In a centrifuge rotor turning at 2,500 rpm, a microplate of up to 40 g stands on its short edge and needs a wall to lean on, 61 mm from the axis; the same part joins the rotor's two discs, whose seats lie 110 mm apart. Each seat is a socket 6 mm deep for an outline of 91.5 x 25.5 mm, centred 49.5 mm from the axis. The plate is 85.5 mm wide and 15 to 21 mm deep, is guided sideways by the discs, and must not tip out toward the axis, where a spring 16 mm wide reaches in to press on it; 6,000 a year, with leaked sample wiped out now and then.

Much of the load is the part's own weight, so I use aluminium: at about 55 g it pulls 0.055 × 0.055 × 262² = 208 N, and steel of the same thickness would pull nearly three times that.

The shape is a plain channel, laser-cut and folded from 1.2 mm sheet, 110 mm high. Plate and wall together load the back with about 0.029 N/mm². Taken as a strip 89 mm wide held only at its sides, that is 0.029 × 89² / 8 / 0.24 = 120 MPa, against about 190 for 5052-H32.

Lips 8 mm wide turn in at the front. They stiffen the sides and overlap the plate's edges by about 6 mm, and the 73 mm between them leaves the spring free. Inside, the channel is 89 mm wide, so the plate never rubs on its sides. The bends have an inside radius of one thickness. Tumbling removes the burrs.

CAD program (FreeCAD, mm):

```python
"""Chamber."""

import FreeCAD as App
import Part
from FreeCAD import Vector

BAY_IN = 38
BAY_OUT = 61
DISC_T = 2
DISC_Z = 30.5
TOP_Z = 144.5
BAY_Z, UNDER_Z = DISC_Z + DISC_T, TOP_Z - DISC_T
CHAMBER_T = 1.2
CHAMBER_W = 89
CHAMBER_LIP = 8
CHAMBER_H = UNDER_Z - BAY_Z


def chamber_block(grow):
    """The chamber as a full block, its outside grown by so much."""
    wall = CHAMBER_T + grow
    block = Part.makeBox(
        BAY_OUT - BAY_IN + 2 * wall,
        CHAMBER_W + 2 * wall,
        CHAMBER_H,
        Vector(BAY_IN - wall, -CHAMBER_W / 2 - wall, BAY_Z),
    )
    uprights = [e for e in block.Edges if e.BoundBox.ZLength > CHAMBER_H / 2]
    return block.makeFillet(2 * CHAMBER_T + grow, uprights)


opening_w = CHAMBER_W - 2 * CHAMBER_LIP
opening = Part.makeBox(BAY_IN + 1, opening_w, CHAMBER_H, Vector(0, -opening_w / 2, BAY_Z))

chamber = chamber_block(0).cut(chamber_block(-CHAMBER_T)).cut(opening)

result = chamber.removeSplitter()
Part.show(result)
```
